Design the pivot at the foot of a prosthetic knee's frame. A hydraulic damper and the shin's rocking member both turn on it by a few degrees at each step. Distances are from the middle, the same on both sides.

- Frame plates: reamed 10 mm bores, from 19.1 to 24.5 mm.
- Damper's ears: 10 mm bushes, from 14 to 19 mm.
- Shin member: 10 mm bushes, from 1.4 to 13.4 mm.
- Damper load: up to 7.9 kN, shared by its two ears.
- Shin load: about 3 kN at heel strike, shared by its bushes.
- Nothing may stand further out than 30 mm.
- A workshop must be able to take it out with hand tools, from either side.
- Sweat and damp.

Everything on this axis has a 10 mm bore, so the pin is plain: 9.97 mm in diameter, 53.4 mm long, with 0.3 mm chamfers to start it through the row of bushes.

Bending decides the material. Half the damper's load, 3.9 kN, acts 5.3 mm from the middle of a plate and gives 214 MPa. The shin's load gives about 220 MPa. Even if both fell together the sum would be near 435 MPa, which hardened stainless 420 carries. It also resists sweat and gives the bushes a hard surface. The pin is turned and then ground.

It is held by a circlip outside each plate. The grooves are 1.1 mm wide and 9.6 mm at the root, and start 24.6 mm from the middle, 0.1 mm off the plate. They lie beyond the plates, where the pin no longer bends. With either clip off, the pin pushes out. One millimetre of pin remains outside each groove, so the ends stand at 26.7 mm.

The part in CadQuery (millimetres):

```python
"""Lower pin."""

import cadquery as cq

FRAME_HALF = 24.5
PIVOT_D = 10
PIN_PLAY = 0.03
CLIP_GAP, PIN_END = 0.1, 1


def band(inner, outer, z, width):
    """A groove or a plain ring, between two diameters."""
    return cq.Workplane("XY", origin=(0, 0, z)).circle(outer / 2).circle(inner / 2).extrude(width)


def clipped_pin(d, grooves, ends, groove_depth, slot):
    """A pin with a DIN 471 groove outside each of two places."""
    pin = (
        cq.Workplane("XY", origin=(0, 0, ends[0]))
        .circle(d / 2)
        .extrude(ends[1] - ends[0])
        .edges("%CIRCLE")
        .chamfer(0.3)
    )
    for z in (grooves[0] - slot, grooves[1]):
        pin = pin.cut(band(round(d) - 2 * groove_depth, d + 1, z, slot))
    return pin


half = FRAME_HALF + CLIP_GAP

result = clipped_pin(PIVOT_D - PIN_PLAY, (-half, half), (-half - 1.1 - PIN_END, half + 1.1 + PIN_END), 0.2, 1.1)
```
